Six shafts carry the friction hinges of each folding monitor stand, so 120,000 are needed a year. Each is fixed in an aluminium outer member and turns in a hardened spring sleeve in the inner one. Distances run from the inner member's side face. Outward, the outer member begins at 0.5 mm, with a 6 mm bore free to 14 mm. Inward, the sleeve has collars of 4.8 mm bore and, from 7 mm to at most 19 mm deep, a slit spring of 4.5 mm bore, which the shaft must spread by 0.1 mm as it is pushed in; the hole ends at 27 mm. The spring grips with up to 7 kN and slips, greased, at 2.1 N m, in both directions, about ten times a day for five years, and nothing in the fixing may have play.

The spring's bore and the spread fix the pin at 4.6 mm. At 2.1 N m its shear stress is 16T/πd³, about 110 MPa, which is modest; wear is the harder demand. So the shaft is 16MnCr5, cold headed, case hardened, and ground on the pin.

The head is knurled to 6.08 mm over its crests and presses into the 6 mm bore, which fixes it against turning without play. It is 12 mm long and chamfered 0.3 mm at both ends.

The pin is 27 mm long. Its last 2 mm taper to 4.0 mm, so that the point enters the 4.5 mm bore and opens the spring gradually. With the head 0.8 mm outside the inner member, the full diameter reaches 24 mm deep, past the longest spring, and the point stays clear of the hole's end. A 0.3 mm radius eases the step from pin to head.

CAD program (CadQuery, mm):

```python
"""Hinge shaft. A knurled head, and the pin with the point that spreads the sleeve. The straight knurl is a cylinder over its crests.
z = 0 is the step from head to pin, 0.8 mm outside the inner member's side face; the pin runs inward, to -z."""

import cadquery as cq

BORE_D = 6
KNURL_OVER = 0.08
KNURL_L, PIN_D, PIN_L, PIN_ROOT, POINT_L, POINT = 12, 4.6, 27, 0.3, 2, 0.3

head = (
    cq.Workplane("XY")
    .circle((BORE_D + KNURL_OVER) / 2)
    .extrude(KNURL_L)
    .edges("%CIRCLE")
    .chamfer(POINT)
)
pin = cq.Workplane("XY").circle(PIN_D / 2).extrude(POINT_L - PIN_L)
point = (
    cq.Workplane("XY", origin=(0, 0, -PIN_L))
    .circle(PIN_D / 2 - POINT)
    .workplane(offset=POINT_L)
    .circle(PIN_D / 2)
    .loft()
)

root = cq.selectors.BoxSelector(
    (-PIN_D / 2 - 0.1, -PIN_D / 2 - 0.1, -0.1),
    (PIN_D / 2 + 0.1, PIN_D / 2 + 0.1, 0.1),
    boundingbox=True,
)
result = head.union(pin).edges(root).fillet(PIN_ROOT).union(point)
```
